Lower body half of a 41 g indoor toy quadcopter; it carries everything else. Millimetres from the rotors' centre; floor z = 0, nose −y.

- Battery, 8 g: 20.8 wide, 7.3 thick, 30.6 long; lid 0.6 higher from x −7.7 to 9.2. Slides in from the rear by hand to y −10.6, underside z 4.2. Lid notch: 4 wide, 0.6 deep, 1.3 behind the front. Must stay in a 50 g knock. Contacts above: x ±5.8, y −7.7 to 3.1.
- Circuit board: underside z 14.7, 3.3 holes at (±4.2, −11), (±4.4, 12.5).
- Upper half: meets at z 14.7; 1.4 x 5 screws there, heads seated at z 18.4.
- Motor pods: grip diagonal arms, radius 2.95, 37.1–42 out; 2.7 dowel at 39.6.
- Forward 3 mm lamps: flange backs (±11.1, −15, 12.5).
- Cover's toe: catches at y −21.4, z 11.7.
- Sensors look down at (2.3, −16.5), (−2.4, −16.7).

50,000 yearly.

The battery bay decides this part. I mould it in PC-ABS, with a slide from the rear for the bay and one from the front for the cover's catch; the rest draws up and down.

The pack is held by a pawl in the bay's roof, 12.1 mm long and about 1.15 mm thick. Lifting 0.6 mm strains it by 1.5 x 1.15 x 0.6 / 12.1² = 0.7%, and less still because it widens from 3 to 8 mm at its root. A 50 g knock on 8 g is 4 N; I estimate the pawl holds 6 N, to be tested. The window round it also lets the contacts through. The bay ends at y 8.6, so 11 mm of pack stays out to pull on.

Four posts carry the board. Their 3.1 mm spigots locate it with 0.1 mm all round, and give each screw 3.6 mm of engagement, point included. The lamps drop into cradles open at the top. The shell's walls are 1 mm. Solid from z 9 to 11.9, the floor beside the battery would be 2.9 mm thick and up to 4.7 wide, which would leave sink marks and lengthen the cooling. So forward of y −1 it is cored from above down to z 10.35, level with the floor under the nose. That leaves 1.35 mm underneath, 1.3 toward the bay and 1 toward the flank. Behind y −1 the strip between bay and flank is 3.3 mm wide and less, where the core's steel would be under 1 mm thick. It stays solid, and can still sink and slow the cooling there.

The part in build123d (millimetres):

```python
"""Lower frame. The pawl in the bay's roof lifts 0.6 at under 1% strain, and holds the 8 g battery with about 6 N."""

import functools
import math
from build123d import *

MOTOR_PITCH = 68
REACH = MOTOR_PITCH / math.sqrt(2)  # centre to a motor
ARMS = {"front left": -45, "rear left": 45, "rear right": 135, "front right": 225}
SPLIT = 14.7  # the arms' axis, where frames and pods part
WALL, POD_WALL = 1, 0.95
PLAY = 0.1  # of a moulded fit
DRAFT = 1
HULL = [(0, -22.5, 1.6), (3.4, -22, 1.6), (6.4, -20.7, 1.6), (8.8, -19.1, 1.6), (11.4, -18.3, 1.6), (13.7, -16.4, 1.7), (15, -13, 1.8), (15.4, -9, 2),
        (15.1, -5, 2.1), (14.2, -1.5, 2.2), (13, 1.4, 2.2), (12.5, 3.7, 2.4), (13, 7, 3), (13.4, 11, 3.2), (13.2, 15, 3.2), (11.8, 18.5, 3.2), (8.6, 20.5, 3),
        (4.3, 21.1, 2.6), (0, 21.2, 2.6)]
HULL_LEAN = 0.035
RIM = [(-32, 14.4), (-26, 16.5), (-19, 19), (-14, 20.5), (-9, 21.6), (-2, 22.7), (4, 23.4), (11, 24), (20, 24.3), (34, 24.3)]  # y, z of the canopy's seat
SEAT_DEPTH = 0.2
BELLY_Z, BELLY_R = 9, 2.8
NUB_AT, NUB_D, NUB_Z = (12.4, 4.9), 1.6, (12.8, 16)
ARM_R = 3.9
STUB = 11  # motor axis to the seam round the arm
ARM_END = REACH - STUB
BLENDS = {"front left": 2.5, "rear left": 4}
VENT_W, VENT_PITCH, VENTS, VENT_FIRST = 1, 2, 4, 13.8
VENT_SILL = {1: (1.1, 1.9), -1: (1.6, 0.9)}  # upper and lower rows: off the arm's middle, off the split
PRY_NOTCH = (1, 0.3, 0.4)  # in each side of the arm, at the seam: long, high, deep
NECK_R, NECK_L, NECK_FLAT, NECK_ROOT, END_WALL = ARM_R - POD_WALL, 4.9, 2, 0.3, 2  # the arm's end inside the pod; its flat lies so far under the split
CELL_W = 20
CELL_T = 6.5
CELL_R = 0.8
CASE_WALL = 0.4
SWELL = 0.6
LID_X = (-7.7, 9.2)  # off centre, so that the pack enters one way only
PACK_W = CELL_W + 2 * CASE_WALL
PACK_T = CELL_T + 2 * CASE_WALL
PACK_Y, PACK_Z = -10.6, 4.2  # its front face and underside
PACK_TOP = PACK_Z + PACK_T + SWELL
PACK_PLAY, MOUTH = 0.15, 0.5  # in the bay; the lead-in at its mouths
DETENT_DEPTH = 0.6
DETENT_ANGLE = 50
DETENT_CREST = 1.3
PAWL_W, PAWL_ROOT_W, PAWL_ROOT_Y = 3, 8, 3.3  # the spring in the bay's roof, whose tooth drops into that notch
PAWL_TIP_Y = PACK_Y + DETENT_CREST + DETENT_DEPTH / math.tan(math.radians(DETENT_ANGLE))
BAY_W, BAY_FRONT, BAY_REAR, BAY_Z, BAY_R = 23.8, -11.9, 8.6, 3, 1.2
BAY_WINDOW_W, BAY_WINDOW_TOP = 12, 8.4
BAY_SLIT_X, BAY_SLIT_W, BAY_SLIT_Z = 9.5, 1, (4.9, 7.4)
SLIDE_DRAFT = 0.5
FLOOR_Z, CHIN_Z = 11.9, 10.35  # top of the floor beside the battery, and of the one under the nose
CORE_REAR = -1  # forward of this y, the floor beside the battery is cored down to the level of the nose's
HUMP = [(11.9, FLOOR_Z), (10.1, 13.5)]  # the floor over the battery: x, z
FLOOR_WINDOW_W, FLOOR_WINDOW_FRONT = 15.4, -8.9
FACE_R = 12.4
FACE_Y = -10.1
NOSE_Y = FACE_Y - FACE_R
NOTCH_W, NOTCH_Z = 2, 10.3
TONGUE_T = 0.9
CATCH_Z = 11.7
SCREW_L = 5
PILOT_D = 1.1
POSTS = [(side * x, y) for x, y in ((4.2, -11), (4.4, 12.5)) for side in (1, -1)]
POST_D, SPIGOT_D, SPIGOT_TOP, WELL_Z = 4.2, 3.1, 17, 18.4
TAIL_WALL_Y = 19.6
POD_SCREW_X = -8.5
DOWEL_D = 2.7
LAMP_AT, LAMP_D, LAMP_FLANGE, LAMP_L = (11.1, -15, 12.5), 3, (3.8, 1), 5.2  # T-1 package; the place of its flange's back
FLOW_AT = (2.3, -16.5)
FLOW_LENS = (2.4, 1.9)
RANGE_AT = (-2.4, -16.7)
RANGE_WINDOW = (2.4, 5)


def on_curve(table, at):
    """The value at a place on a smooth curve through a table of (place, value)."""
    last = len(table) - 1
    k = min(max(sum(place <= at for place, _ in table) - 1, 0), last - 1)

    def slope(i):
        (a, p), (b, q) = table[max(i - 1, 0)], table[min(i + 1, last)]
        return (q - p) / (b - a)

    (a, p), (b, q) = table[k], table[k + 1]
    t, h = (at - a) / (b - a), b - a
    return (1 + 2 * t) * (1 - t) ** 2 * p + t * (1 - t) ** 2 * h * slope(k) + t * t * (3 - 2 * t) * q + t * t * (t - 1) * h * slope(k + 1)


def block(x, y, z):
    """A box between two values on each axis."""
    (x0, x1), (y0, y1), (z0, z1) = sorted(x), sorted(y), sorted(z)
    return Solid.make_box(x1 - x0, y1 - y0, z1 - z0, Plane((x0, y0, z0)))


def drafted(x, y, z):
    """A box that stands on its lower z and narrows upward by the draft."""
    with BuildPart() as body:
        extrude(block(x, y, z).faces().sort_by(Axis.Z)[0], z[1] - z[0], dir=(0, 0, 1), taper=DRAFT)
    return body.part


def post(at, d, z0, z1, draft=0.0):
    """An upright round of diameter d at z0, which narrows toward z1 by the draft."""
    base = Plane((*at, z0), x_dir=(1, 0, 0), z_dir=(0, 0, z1 - z0))
    high = abs(z1 - z0)
    return Solid.make_cone(d / 2, d / 2 - high * math.tan(math.radians(draft)), high, base) if draft else Solid.make_cylinder(d / 2, high, base)


def on_arms(shape):
    """Copies of a shape that is drawn along +x, one on each arm."""
    return [shape.rotate(Axis.Z, angle) for angle in ARMS.values()]


def both(at):
    return [at, (-at[0], *at[1:])]


def beyond_split(side, past=0.0):
    """All that lies above (1) or below (-1) the split."""
    return block((-90, 90), (-90, 90), (SPLIT - side * past, SPLIT + side * 40))


@functools.cache
def airframe(side, inset=0.0):
    """The hull with its four blended arms, above (1) or below (-1) the split. With an inset, the room inside."""
    outline = Edge.make_spline([(x, y) for x, y, _ in HULL] + [(-x, y) for x, y, _ in HULL[-2:0:-1]], periodic=True)
    shoulders = [(y, r) for _, y, r in HULL]

    def level(p):
        return Vector(p.X, p.Y, on_curve(RIM, p.Y) + SEAT_DEPTH - inset if side > 0 else BELLY_Z + inset)

    def section(step):
        edge, tangent = outline.position_at(step / 80 % 1), outline.tangent_at(step / 80 % 1)
        spine = Vector(-2, 0.62 * edge.Y)
        way = (edge - spine).normalized()
        slant = 1 / way.dot(Vector(tangent.Y, -tangent.X))
        r = (on_curve(shoulders, edge.Y) if side > 0 else BELLY_R) - inset

        def flank(z):
            return edge - way * (slant * (inset + HULL_LEAN * side * (z - SPLIT))) + Vector(0, 0, z)

        corner, foot, heel = level(flank(level(edge).Z)), flank(SPLIT - side * 10), spine + way
        a, b, base = level(corner - way * (r * slant)), flank(corner.Z - side * r), heel + Vector(0, 0, foot.Z)
        crown = Edge.make_spline([level(heel + (a - heel) * (k / 4)) for k in range(5)], parameters=list(range(5))) if side > 0 else Edge.make_line(level(heel), a)
        return Wire([crown, Edge.make_bezier(a, corner, b), Edge.make_line(b, foot), Edge.make_line(foot, base), Edge.make_line(base, level(heel))])

    with BuildPart() as body:
        add(Solid.make_loft([section(step) for step in range(-2, 43)]))
        split(bisect_by=Plane.YZ)
        for arm, blend in BLENDS.items():
            way = Vector(1, 0).rotate(Axis.Z, ARMS[arm])
            with BuildSketch(Plane(way * (ARM_END - inset) + Vector(0, 0, SPLIT), x_dir=(0, 0, -side), z_dir=-way)):
                Circle(ARM_R - inset)
            extrude(amount=ARM_END - 12)
            fillet(body.edges(Select.NEW).filter_by(GeomType.BSPLINE), blend + inset)
        add(beyond_split(side, inset), mode=Mode.INTERSECT)
        mirror(about=Plane.YZ)
    return body.part


def vents(side):
    """The slots of one half of the arms."""
    off, sill = VENT_SILL[side]
    with BuildPart() as slots:
        with BuildSketch(Plane.XY.offset(SPLIT + side * sill)):
            with Locations((REACH - VENT_FIRST - VENT_PITCH * (VENTS - 1) / 2, 0)):
                with GridLocations(VENT_PITCH, 2 * off + ARM_R, VENTS, 2):
                    SlotOverall(ARM_R, VENT_W, rotation=90)
        extrude(amount=side * ARM_R)
    return [slot for row in on_arms(slots.part) for slot in row.solids()]


def neck_body(side, start, end, root):
    """One half of the neck's shape, from x = start to end: round, with a flat underneath and a chamfered root."""
    with BuildPart() as body:
        with BuildSketch(Plane.XY.offset(SPLIT)):
            Polygon((start, 0), (end, 0), (end, NECK_R), (start + root, NECK_R), (start, NECK_R + root), align=None)
        revolve(axis=Axis((0, 0, SPLIT), (1, 0, 0)))
        add(block((start, end), (-ARM_R, ARM_R), (SPLIT, SPLIT + ARM_R if side > 0 else SPLIT - NECK_FLAT)), mode=Mode.INTERSECT)
    return body.part


def necks(side):
    """One half of the end wall and the neck of each arm. The pod closes round both halves, and its dowel pins them."""
    with BuildPart() as neck:
        add(neck_body(side, ARM_END, ARM_END + NECK_L, NECK_ROOT))
        chamfer(neck.faces().sort_by(Axis.X)[-1].edges().filter_by(GeomType.CIRCLE), 0.25)
        with BuildSketch(Plane.YZ.offset(ARM_END)):
            with Locations((0, SPLIT)):
                Circle(ARM_R - WALL / 2)
        extrude(amount=-END_WALL)
        add(beyond_split(side), mode=Mode.INTERSECT)
        add(post((REACH + POD_SCREW_X, 0), DOWEL_D + PLAY, SPLIT - NECK_FLAT, SPLIT + ARM_R, -DRAFT / 2), mode=Mode.SUBTRACT)
    return on_arms(neck.part)


def pry_notches():
    long, high, deep = PRY_NOTCH
    return [notch for side in (1, -1) for notch in on_arms(block((ARM_END - long, ARM_END + 0.1), (side * (ARM_R - deep), side * (ARM_R + 1)), (SPLIT - high, SPLIT + 1)))]


def tail_wall(side):
    """The flat, drafted inside of the tail."""
    return block((-12, 12), (TAIL_WALL_Y, 30), (0, 30)).rotate(Axis((0, TAIL_WALL_Y, SPLIT), (1, 0, 0)), side * DRAFT)


def nubs(side):
    """The half of the nub on each flank that lies on one side of the split."""
    with BuildPart() as body:
        add([post(at, NUB_D, SPLIT, NUB_Z[side > 0], 3) for at in both(NUB_AT)])
        fillet(body.edges().filter_by(GeomType.CIRCLE).group_by(Axis.Z)[-(side > 0)], 0.4)
    return body.part


def pack_section(play=0.0, under=0.0):
    """The battery's case seen from the front, grown by clearances; its underside lies on the x axis."""
    left, right = LID_X
    with BuildSketch() as section:
        with Locations((0, -under)):
            RectangleRounded(PACK_W + 2 * play, PACK_T + play + under, CELL_R + CASE_WALL, align=(Align.CENTER, Align.MIN))
        with Locations((left - play, PACK_T / 2)):
            Rectangle(right - left + 2 * play, PACK_T / 2 + SWELL + play, align=(Align.MIN, Align.MIN))
    return section.sketch


def across_pack(y):
    """The plane of that section at y. Its normal points forward."""
    return Plane.XZ.offset(-y).shift_origin((0, y, PACK_Z))


def pawl_tooth():
    """The pawl's tooth, with its lead-in; it is drawn on to the bay's front, and cut off at the pawl's tip."""
    low, high = PACK_TOP - DETENT_DEPTH, PACK_TOP + 2 * PACK_PLAY
    with BuildPart() as tooth:
        with BuildSketch(Plane.YZ):
            Polygon((PACK_Y, low), (PAWL_TIP_Y + 0.3, low), (PAWL_TIP_Y + 1.6, high), (PACK_Y, high), align=None)
        extrude(amount=PAWL_W / 2, both=True)
    return tooth.part


def tunnel(length=45):
    """The battery's way in, with lead-ins at the tail and on the bay's floor, and the bay's front window and corner slits."""
    flare, floor = HULL[-4][1] - MOUTH, PACK_Z - PLAY / 2 - (BAY_REAR - PACK_Y) * math.tan(math.radians(SLIDE_DRAFT))
    end = PACK_Y + length
    with BuildPart() as way:
        with BuildSketch(across_pack(PACK_Y)):
            add(pack_section(PACK_PLAY, PLAY / 2))
        extrude(amount=-length, taper=-SLIDE_DRAFT)
        with BuildSketch(Plane.XY.offset(PACK_Z + CELL_R)):
            side = [(PACK_W / 2, flare - 1), (PACK_W / 2 + 2 * MOUTH, flare + 1), (PACK_W / 2 + 3 * MOUTH, end)]
            Polygon(*side, *[(-x, y) for x, y in side[::-1]], align=None)
        extrude(amount=PACK_T - CELL_R - MOUTH)
        with BuildSketch(Plane.YZ):
            Polygon((BAY_REAR - 2 * MOUTH, floor + 0.1), (BAY_REAR + 0.1, floor - MOUTH), (end, floor - 2 * MOUTH), (end, floor + 0.1), align=None)
        extrude(amount=PACK_W / 2 - CELL_R, both=True)
        add(pawl_tooth(), mode=Mode.SUBTRACT)
        add(block((-BAY_WINDOW_W / 2, BAY_WINDOW_W / 2), (BAY_FRONT - 0.3, PACK_Y), (PACK_Z - PLAY / 2, BAY_WINDOW_TOP)))
        add([block((x - BAY_SLIT_W / 2, x + BAY_SLIT_W / 2), (BAY_FRONT - 0.3, PACK_Y), BAY_SLIT_Z) for x in (BAY_SLIT_X, -BAY_SLIT_X)])
    return way.part


CATCH_Y = NOSE_Y + TONGUE_T + 2 * PLAY  # front of the bar that the tongue's toe hooks under


def nose_notch(front=-26):
    """The notch for the canopy's tongue, and the window under its bar."""
    with BuildPart() as notch:
        with BuildSketch(Plane.XZ.offset(-front)):
            with Locations((0, NOTCH_Z)):
                Rectangle(NOTCH_W, SPLIT - NOTCH_Z, align=(Align.CENTER, Align.MIN))
            fillet(vertices().group_by(Axis.Y)[0], 0.5)
        extrude(amount=front - CATCH_Y - WALL)
        add(block((-2, 2), (CATCH_Y, CATCH_Y + 2), (CATCH_Z, SPLIT + 1)), mode=Mode.SUBTRACT)
    return notch.part


def floor_openings():
    """The sensors' windows under the nose, and the window round the pawl, through which the contacts reach the battery."""
    (x, y), (w, l) = RANGE_AT, RANGE_WINDOW
    windows = [post(FLOW_AT, FLOW_LENS[0] + 0.6, BELLY_Z - 0.5, CHIN_Z + 0.1), block((x - w / 2, x + w / 2), (y - l / 2, y + l / 2), (BELLY_Z - 0.5, CHIN_Z + 0.1))]
    side = [(PAWL_W / 2 + PLAY, PACK_Y), (PAWL_W / 2 + 1.2, FLOOR_WINDOW_FRONT), (FLOOR_WINDOW_W / 2, FLOOR_WINDOW_FRONT), (FLOOR_WINDOW_W / 2, PAWL_ROOT_Y),
            (PAWL_ROOT_W / 2, PAWL_ROOT_Y), (PAWL_W / 2, PAWL_TIP_Y + 1.6), (PAWL_W / 2, PAWL_TIP_Y)]
    with BuildPart() as hatch:
        with BuildSketch(Plane.XY.offset(HUMP[1][1] + 0.1)):
            Polygon(*side, *[(-x, y) for x, y in side[::-1]], align=None)
            fillet(vertices().group_by(Axis.Y)[-1], 0.6)
        extrude(amount=PACK_TOP - DETENT_DEPTH - HUMP[1][1] - 0.2)
    return [*windows, hatch.part]


def lamp_cradles():
    """Slots that open to the split, with a pocket for the flange: the lamps come down into them on the main board."""
    x, y, z = LAMP_AT
    d, t = LAMP_FLANGE
    with BuildPart() as cradles:
        for wide, length in ((LAMP_D, LAMP_L), (d + 2 * PLAY, -t - 1)):
            with BuildSketch(Plane.XZ.offset(t + PLAY - y)):
                with Locations((x, z + 2), (-x, z + 2)):
                    SlotCenterToCenter(4, wide + 2 * PLAY, rotation=90)
            extrude(amount=length)
    return cradles.part


@functools.cache
def lower_room():
    """The hollow of the lower frame, round its floor, the lamps' seats and the tongue's bar."""
    x, y, _ = LAMP_AT
    with BuildPart() as room:
        add(airframe(-1, WALL))
        add([drafted((-30, 30), (CORE_REAR, 30), (BELLY_Z, FLOOR_Z)), block((-30, 30), (-30, 0), (0, CHIN_Z)), tail_wall(-1)], mode=Mode.SUBTRACT)
        with BuildSketch(Plane.XZ.offset(-BAY_FRONT - PLAY)):
            # The hump's sides run down to the belly, as the bay's walls beside the cores
            hump = [(HUMP[0][0] + (FLOOR_Z - BELLY_Z) * math.tan(math.radians(DRAFT)), BELLY_Z), *HUMP]
            Polygon(*hump, *[(-across, z) for across, z in hump[::-1]], align=None)
        extrude(amount=-40, mode=Mode.SUBTRACT)
        add([drafted((side * (x - 2.7), side * (x + 2.7)), (y - LAMP_FLANGE[1] - 2 * PLAY, y - 5), (BELLY_Z, SPLIT - 0.1)) for side in (1, -1)], mode=Mode.SUBTRACT)
        add(drafted((-NOTCH_W / 2 - WALL - 0.1, NOTCH_W / 2 + WALL + 0.1), (NOSE_Y, CATCH_Y + WALL), (BELLY_Z, SPLIT)), mode=Mode.SUBTRACT)
    return room.part


with BuildPart() as bay:
    with BuildSketch(Plane.XY.offset(FLOOR_Z - 0.5)):
        with Locations((0, BAY_FRONT - 0.1)):
            Rectangle(BAY_W, BAY_REAR - BAY_FRONT + 0.2, align=(Align.CENTER, Align.MIN))
        fillet(vertices().group_by(Axis.Y)[0], BAY_R)
    extrude(amount=BAY_Z - FLOOR_Z + 0.5, taper=DRAFT)
    fillet(bay.faces().sort_by(Axis.Z)[0].edges().sort_by(Axis.Y)[:-1], 0.7)
with BuildPart() as spigots:  # they locate the main board and the upper frame
    add([post(at, SPIGOT_D, SPLIT, SPIGOT_TOP, DRAFT) for at in POSTS])
    chamfer(spigots.edges().group_by(Axis.Z)[-1], 0.4)
with BuildPart() as frame:
    add(airframe(-1))
    add([bay.part, nubs(-1)])
    add(lower_room(), mode=Mode.SUBTRACT)
    add(necks(-1))
    add([*vents(-1), *pry_notches()], mode=Mode.SUBTRACT)
    add([post(at, POST_D, BELLY_Z + WALL / 2, SPLIT, DRAFT) for at in POSTS] + [spigots.part])
    add([post(at, PILOT_D + 0.04, SPIGOT_TOP, WELL_Z - SCREW_L - 0.5, DRAFT / 2 + 0.1) for at in POSTS], mode=Mode.SUBTRACT)
    add([tunnel(), *floor_openings()], mode=Mode.SUBTRACT)
    add([nose_notch(), lamp_cradles()], mode=Mode.SUBTRACT)

result = frame.part
```
